40 a year of these: a housing that holds one screwdriving spindle in a machine's head. Heights are from the underside of the head's 20 mm plate, up positive, on the spindle's axis. The plate has a 36 mm bore and four M4 threads on a 45 mm circle. The housing goes in from below. It holds two ball bearings, 15 x 28 x 7 mm, with a 20 mm spacer between them, so the stack runs from -6 to +28. A cap closes it from below with the same four screws and presses on the outer rings; its spigot will be made to suit. For 20 mm above the stack, turning parts are up to 19.2 mm across. The next spindle is 60 mm away and has the same housing. The spindle runs at 600 rpm and pushes up with 145 N.

The spindle pushes up, so I put the flange under the plate. The thrust then presses flange against plate, and the screws only hold the housing and its cap in place.

It is turned from 6061. Flange and pilot are cut in one chucking, so they are square to each other. The bearing bore follows in a second. That bore is a single 28 mm diameter from the bottom up to +28, so both bearings sit in one straight cut. A 4 mm shoulder with a 24 mm hole stops the upper outer ring and clears the 19.2 mm turning parts.

The pilot is 35.95 mm, a sliding fit in the plate, and leaves a wall of 4 mm round the bearings. It runs up to +32. The flange is 54 mm across, which leaves 6 mm to the neighbour, and 8 mm thick, with four 4.5 mm holes.

The model, in CadQuery:

```python
"""Bearing housing."""

import cadquery as cq

CLEAR = {3: 3.4, 4: 4.5, 5: 5.5, 6: 6.6, 8: 9, 10: 11, 12: 13.5, 16: 17.5}
SLIP = 0.05  # play of pilots and sliding fits, taken off the shaft

BEARING_D = 28
BEARING_W = 7
SPACER_L = 20
OUTER_LAND = 24
BEARING_STACK = 2 * BEARING_W + SPACER_L
HOUSING_D = 36
HOUSING_FLANGE = 54
HOUSING_T = 8
HOUSING_PCD = 45
SPINDLE_BEARING_Z = -6
SPINDLE_BEARING_TOP = SPINDLE_BEARING_Z + BEARING_STACK
LEAD = 0.5

# Flange and barrel, bored for the bearings up to the land
housing = (
    cq.Workplane("XY", origin=(0, 0, -HOUSING_T))
    .circle(HOUSING_FLANGE / 2)
    .extrude(HOUSING_T)
    .faces(">Z")
    .workplane()
    .circle((HOUSING_D - SLIP) / 2)
    .extrude(SPINDLE_BEARING_TOP + 4)
    .faces(">Z")
    .workplane()
    .hole(OUTER_LAND)
    .faces("<Z")
    .workplane()
    .hole(BEARING_D, HOUSING_T + SPINDLE_BEARING_TOP)
)

# Lead-in chamfers on the end faces, the flange rim and the land
outer_edges = (
    cq.selectors.StringSyntaxSelector("<Z or >Z")
    + cq.selectors.RadiusNthSelector(0)
    + cq.selectors.RadiusNthSelector(-1)
)
housing = housing.edges(outer_edges).chamfer(LEAD)

# Clearance holes for the flange screws
screws = (
    cq.Workplane("XY", origin=(0, 0, -HOUSING_T))
    .polarArray(HOUSING_PCD / 2, 45, 360, 4)
    .circle(CLEAR[4] / 2)
    .extrude(HOUSING_T)
)

result = housing.cut(screws)
```
